- Lower shell of a toy robot's head; it turns on the neck and carries the head.
- Datum: neck axis at the seam with the top shell, z up, front -y.
- Outline shared with the top shell: seen from the front, two lobes of radius 18.8 at x = ±21, joined by a waist 15.8 from the centre. Face plate at y = -19.2, back at y = 17.
- Neck: 13 mm journal from z = -22.3 to -18.4, on a 15.5 mm shoulder. On top, a 17.2 mm cap, 2 mm thick, with a rear lug 3.6 wide reaching radius 10.6. A rubber ring of 1.5 mm cord goes under the cap and wants 20 % squeeze. Stop at 45 degrees each way.
- Shell screws, 2.2 mm, from below: (±31.8, -10.3), through 1.6 mm lugs centred on the seam, and (±24, 9.5).
- Ears: tongues 9 x 3 mm with 3.7 mm vertical holes at (±34.2, -2), centred on the seam.
- Press 133 N, twist 0.45 N m; 100,000 yearly.

The head's weight and abuse all arrive at the neck, so the shell grows a 25.5 mm drum there. Its floor is 2.7 mm thick with a 13.2 mm hole. Resting on the shoulder, it leaves 1.2 mm under the cap, which squeezes the 1.5 mm ring by 20 %.

Two ribs inside the drum meet the cap's lug at 45 degrees. They are 3 mm wide and rooted in both floor and wall, because the twist puts about 47 N on them. The drum's wall continues up inside the shell, and 2 mm braces tie it to both lobes, so a press on one eye does not bend a bare 1.6 mm wall.

The part is ABS, injection moulded and drawn downward. The four screw wells open the same way, on the underside. A 3.6 mm pin on each side stands up through an ear's tongue, so the ears need no screws. A stepped lip aligns the top shell.

CAD program (CadQuery, mm):

```python
"""Head bottom."""

import math
import cadquery as cq

WALL = 1.6
DRAFT = 1
PIN_DRAFT = 0.6
LIP, LIP_H = 0.8, 1.2  # stepped lip along a seam
CLEAR_D = 2.4
WELL_D = 7.2
WELL_BORE = 4.8
WELL_FLOOR = 1.4
LUG_T = 1.6
NECK_TOP = 82.4
JOURNAL_D = 13
JOURNAL_TOP = 86.3
CAP_D = 17.2
CAP_T = 2
CAP_LUG_W = 3.6
STOP_RIB = 3
NECK_RANGE = 45
RING_GAP = 1.1
EYE_Z, EYE_X, HEAD_R, WAIST, HEAD_BACK, HEAD_EDGE_R = 104.7, 21, 18.8, 15.8, 17, 6
FACE_SEAM = -19.2
DRUM_D, DRUM_Z = 25.5, NECK_TOP + 0.1 - EYE_Z
BRACE_X, BRACE_Y, BRACE_Z, BRACE_T = 29.5, 3.1, -10, 2
FACE_SCREW, NAPE_SCREW = (31.8, -10.3), (24, 9.5)
EAR_Y = -2
EAR_X = 39.9
EAR_PIN_X, EAR_PIN_D, EAR_TONGUE = 34.2, 3.6, (9, 3)
Z = cq.Vector(0, 0, 1)
BOTH = (1, -1)
FAR = 200


def slope(degrees):
    return math.tan(math.radians(degrees))


def peg(at, way, d, length, draft=PIN_DRAFT):
    """A boss or hole, d across at its start, that narrows along way; a negative draft widens it."""
    cone = cq.Solid.makeCone(d / 2, d / 2 - length * slope(draft), length, cq.Vector(*at), way)
    return cq.Workplane(obj=cone)


def well(face, depth):
    """The hole that a screw is dropped into: it opens downward, and its floor lies behind the face that it clamps."""
    r = WELL_BORE / 2
    return (
        cq.Workplane("XZ")
        .polyline([
            (0, 0.2),
            (CLEAR_D / 2, 0.2),
            (CLEAR_D / 2, -WELL_FLOOR),
            (r, -WELL_FLOOR),
            (r + depth * slope(PIN_DRAFT), -depth),
            (0, -depth),
        ])
        .close()
        .revolve(360, (0, 0, 0), (0, 1, 0))
        .translate(face)
    )


def goggles(plane, grow=0):
    """Two circles joined by a hollow waist."""
    hollow = (EYE_X**2 + WAIST**2 - HEAD_R**2) / (2 * (HEAD_R - WAIST))
    k = (HEAD_R + grow) / (HEAD_R + hollow)
    x, y = EYE_X * (1 - k), (WAIST + hollow) * k
    side, waist = EYE_X + HEAD_R + grow, WAIST + grow
    return (
        plane.moveTo(x, -y)
        .threePointArc((side, 0), (x, y))
        .threePointArc((0, waist), (-x, y))
        .threePointArc((-side, 0), (-x, -y))
        .threePointArc((0, -waist), (x, -y))
        .close()
    )


def head_form(inset=0, mouth=FACE_SEAM):
    """The head behind the face plate; its back has draft toward the bottom."""
    back = cq.Plane(origin=(0, HEAD_BACK - inset, 0), xDir=(1, 0, 0), normal=(0, 1, -slope(DRAFT)))
    return (
        goggles(cq.Workplane("XZ", origin=(0, mouth, 0)), -inset)
        .extrude(mouth - 2 * HEAD_BACK)
        .cut(cq.Workplane(back).rect(FAR, FAR).extrude(FAR))
        .faces(">Y")
        .edges()
        .fillet(HEAD_EDGE_R - inset)
    )


def head_screws():
    """(x, y, how far the clamped faces lie from the seam)"""
    return [(s * x, y, gap) for (x, y), gap in ((FACE_SCREW, LUG_T / 2), (NAPE_SCREW, 0)) for s in BOTH]


def drum(inset=0):
    return peg((0, 0, DRUM_Z + inset), Z, DRUM_D - 2 * inset, 10, -DRAFT).faces("<Z").edges().fillet(0.5)


core, sleeve_top = head_form(WALL / 2), JOURNAL_TOP - RING_GAP - EYE_Z

lip = head_form(LIP + 0.05).intersect(
    cq.Workplane(origin=(0, FACE_SEAM + 3, -1)).box(FAR, FAR, LIP_H + 1, centered=(True, False, False))
)
bottom = (
    head_form()
    .intersect(cq.Workplane().rect(FAR, FAR).extrude(-FAR))
    .union(lip)
    .union(drum())
    .cut(head_form(WALL, FACE_SEAM - 1))
    .cut(drum(WALL))
)

# the drum's wall goes on inside, and ribs tie it to both lobes
braces = peg((0, 0, BRACE_Z), -Z, DRUM_D + BRACE_T, 8, -PIN_DRAFT)
brace_l, brace_grow = BRACE_X - DRUM_D / 3, 2 * 10 * slope(PIN_DRAFT)
for s in BOTH:
    for t in BOTH:
        braces = braces.union(
            cq.Workplane(origin=(s * (DRUM_D / 3 + BRACE_X) / 2, t * BRACE_Y, BRACE_Z))
            .rect(brace_l, BRACE_T)
            .workplane(offset=-10)
            .rect(brace_l + brace_grow, BRACE_T + brace_grow)
            .loft()
        )
bottom = bottom.union(braces.intersect(core))
bottom = bottom.cut(peg((0, 0, DRUM_Z + WALL), Z, DRUM_D - 2 * WALL, 13, -DRAFT))

# thick floor that turns on the neck's journal, and the two ribs that the cap's lug meets
bottom = bottom.union(cq.Workplane(origin=(0, 0, sleeve_top)).circle((DRUM_D - WALL) / 2).extrude(-1.5))
bottom = bottom.cut(cq.Workplane(origin=(0, 0, DRUM_Z - 1)).circle((JOURNAL_D + 0.2) / 2).extrude(6))
rib_h = JOURNAL_TOP + CAP_T - EYE_Z - DRUM_Z - 1
rib = (
    cq.Workplane(origin=(CAP_LUG_W / 2, CAP_D / 2 + 0.1, DRUM_Z + 1))
    .rect(STOP_RIB, DRUM_D / 2 - CAP_D / 2 - 0.1, centered=False)
    .extrude(rib_h, taper=PIN_DRAFT)
    .intersect(peg((0, 0, DRUM_Z + 1), Z, DRUM_D - WALL, rib_h))
    .rotate((0, 0, 0), (0, 0, 1), -NECK_RANGE)
)
bottom = bottom.union(rib).union(rib.mirror("YZ"))

for x, y, gap in head_screws():
    bottom = bottom.union(peg((x, y, -gap), -Z, WELL_D, 20, -PIN_DRAFT).intersect(core))
    bottom = bottom.cut(well((x, y, -gap), 22))

# pins for the ears' tongues
for s in BOTH:
    foot = (s * EAR_PIN_X, EAR_Y, -EAR_TONGUE[1] / 2)
    bottom = bottom.union(peg(foot, -Z, EAR_PIN_D + 1.4, 16, -PIN_DRAFT).intersect(core))
    bottom = bottom.union(peg(foot, Z, EAR_PIN_D, EAR_TONGUE[1] + 1).faces(">Z").edges().fillet(0.5))

slot_in, slot_out = EAR_PIN_X + EAR_PIN_D / 2 + 1, EAR_X + 2
for s in BOTH:
    bottom = bottom.cut(
        cq.Workplane(origin=(s * (slot_in + slot_out) / 2, EAR_Y, 0))
        .box(slot_out - slot_in, EAR_TONGUE[0] + 0.2, EAR_TONGUE[1] + 0.1)
    )

result = bottom
```
